- Job: carry the fixed end of a small high-voltage actuator, insulate it from a conductive frame, and locate it there.
- Datum: the actuator's axis, at the front face of the frame's back wall.
- The frame's side plates are 3.0 mm over their outer faces. Each has a window 7.0 mm high, centred on the axis. Part and actuator slide in sideways through both.
- The part's back is glued to the back wall. The wall has an upright slot right through it, 1.4 mm wide and 3.6 mm high, centred on the axis.
- The actuator's end cap, 5.8 mm in diameter, is bonded to the front face. The cap has a pilot hole of 0.5 × 0.8 mm with 0.1 mm corner radii, its long side upright. A flat pin that slides in this hole lines the two up and is then withdrawn.
- Keep at least 0.5 mm of air path between frame and cap; the supply peaks at 1,925 V.
- The actuator pushes and pulls with up to 0.6 N at 330 Hz.
- Clean, dry air; 40 a year.

This plate works like a drawer: the windows guide it, and a stop ends its travel. Glass-epoxy insulates, so I use 0.2 mm G10, cut by UV laser. The cut can char the edges, and char conducts: it would take 0.2 mm off the air path and leave only 0.4 mm. Scrub the outer edges and the pilot hole clean with isopropanol before bonding.

It is 6.92 mm high, with 0.04 mm to spare at top and bottom of the window. At the trailing side two lugs stand 0.2 mm proud and meet the side plate's outer face. That sets the actuator's sideways position, and the window's edges keep it from turning. The leading corners have a 0.5 mm radius to find the far window.

At 3.8 mm wide it overhangs the frame by 0.4 mm on each side. The air path is then 0.4 + 0.2 = 0.6 mm; a plate flush with the frame would leave 0.2 mm.

The 0.5 × 0.8 mm pilot hole centres the cap, and its flat form sets the angle. The slot in the back wall stands 0.45 mm clear of the hole at each side, so the air path through the hole is 0.45 + 0.2 = 0.65 mm.

CAD program (build123d, mm):

```python
"""Insulator. Slides through both windows like a drawer, until its lugs meet the side plate: that centres and clocks the actuator.

Drawn flat, with its origin at the datum: x runs across the frame toward the lugs, y up, and z along the actuator's axis, away from the back wall.
"""

from build123d import *

BARRIER = 0.2  # thickness
PLAY = 0.08  # of a sheet in its slot, filled with glue: more than the laser's 0.05 and the sheet's 0.02 together
INSIDE_R = 0.1  # corners of the pilot hole
WIDTH = 3.0
WINDOW_Z = 3.5
PILOT = (0.5, 0.8)  # a flat pin centres and clocks cap and insulator; once it is drawn, the hole vents the actuator
INSULATOR_WIDTH, INSULATOR_R, LUG = 3.8, 0.5, 0.2


def band(start, end, width):
    with BuildSketch() as outline:
        with Locations((start, 0)):
            Rectangle(end - start, width, align=(Align.MIN, Align.CENTER))
    return outline.sketch


# It overhangs the frame by 0.4 on each side, so that the air path from frame to cap is 0.4 + 0.2
height = 2 * WINDOW_Z - PLAY
with BuildPart() as insulator:
    with BuildSketch() as outline:
        Rectangle(INSULATOR_WIDTH, height)
        fillet(outline.vertices().group_by(Axis.X)[0], INSULATOR_R)
        add(band(WIDTH / 2, INSULATOR_WIDTH / 2, height + 2 * LUG))
        RectangleRounded(*PILOT, INSIDE_R, mode=Mode.SUBTRACT)
    extrude(amount=BARRIER)

result = insulator.part
```
